Each rotor of a quadcopter carries two folding blades, and this part joins them to the motor. 160 are needed a year.

Datum: the rotor axis on the motor's top face.

- Motor: a 4 mm shaft, eased to 3.96 mm at its end, stands 3.5 mm up as a pilot; two M3 threads, 5 mm deep, lie 6 mm either side of the axis. The screws are 8 mm long, with 5.7 mm heads.
- Blades: each turns on a 5 mm bush, 17 mm from the axis. An M3 screw from above clamps the bush down on this part and must find its thread here.
- A blade's root is 12 mm wide and 4.5 mm thick; its underside runs 0.5 mm above the bush's seat. It must fold at least 85° each way, then stop against this part.
- A cover plate sits 5.8 mm above the bush's seat.
- Loads at 4,800 rpm: 270 N outward from each blade, 15 N lift and 0.32 N m in all.
- Outdoor use.

I mill the hub from 6061-T6 bar in two set-ups, then tumble and anodise it. It is a round-ended bar 46 x 13 mm and 5.5 mm thick at the pivots. The M3 pivot threads run through that thickness. The pull of 270 N over (13 - 3) x 5.5 mm² beside a pivot hole is only 4.9 MPa. But it runs through the middle of the blade's root, 2.75 mm above the seat and 5.5 mm above the bar's mid-height, so it also bends the bar: 270 x 5.5 N mm over 10 x 5.5² / 6 mm³ adds 29 MPa if the cover plate carries none of it. The total of 34 MPa is still far below the metal's yield of some 270 MPa.

The blades need a stop, so the middle rises 1.3 mm over a length of 21.4 mm. The blade passes 0.5 mm above its seat, so 0.8 mm of the step's height catches it. With the step's edge 6.3 mm from the pivot, the 12 mm neck meets the corner at 92°, past the 85° asked.

A 4 mm bore centres the hub on the shaft. The two motor screws sink into 6 mm counterbores 3 mm deep. That leaves 3.8 mm of metal under their heads and 4.2 mm of screw for the motor.

The model, in build123d:

```python
"""Hub."""

from build123d import *

CUT = Mode.SUBTRACT
SIDES = (-1, 1)
CLEAR = {2: 2.4, 2.5: 2.9, 3: 3.4}  # clearance holes by thread
SHAFT_D = 4
PROP_BOLTS = [(s * 6, 0) for s in SIDES]  # two M3 at 12 mm round a 4 mm pilot
HUB_L, HUB_W, HUB_T, HUB_STEP, HUB_STEP_X, HUB_SINK = 46, 13, 5.5, 1.3, 10.7, 3
PIVOT_X = 17


def pillar(d, z0, z1, at=((0, 0),), mode=Mode.ADD, plane=Plane.XY):
    """Round bosses, or holes, from z0 to z1."""
    with BuildSketch(plane.offset(z0)) as sketch:
        with Locations(*at):
            Circle(d / 2)
    extrude(sketch.sketch, amount=z1 - z0, dir=plane.z_dir, mode=mode)


def slab(w, h, z0, z1, at=((0, 0),), r=0, mode=Mode.ADD, plane=Plane.XY):
    """Rectangular pads, or pockets, from z0 to z1."""
    with BuildSketch(plane.offset(z0)) as sketch:
        with Locations(*at):
            RectangleRounded(w, h, r) if r else Rectangle(w, h)
    extrude(sketch.sketch, amount=z1 - z0, dir=plane.z_dir, mode=mode)


def mirrored(points):
    return [(s * x, y) for x, y in points for s in SIDES]


with BuildPart() as part:
    with BuildSketch():
        SlotOverall(HUB_L, HUB_W)
    extrude(amount=HUB_T)
    slab(2 * HUB_STEP_X, HUB_W, HUB_T, HUB_T + HUB_STEP)
    with Locations((0, 0, HUB_T + HUB_STEP)):
        Hole(SHAFT_D / 2)
        with Locations(*PROP_BOLTS):
            CounterBoreHole(CLEAR[3] / 2, 3, HUB_SINK)
    pillar(3, 0, HUB_T, mirrored([(PIVOT_X, 0)]), CUT)

result = part.part
```
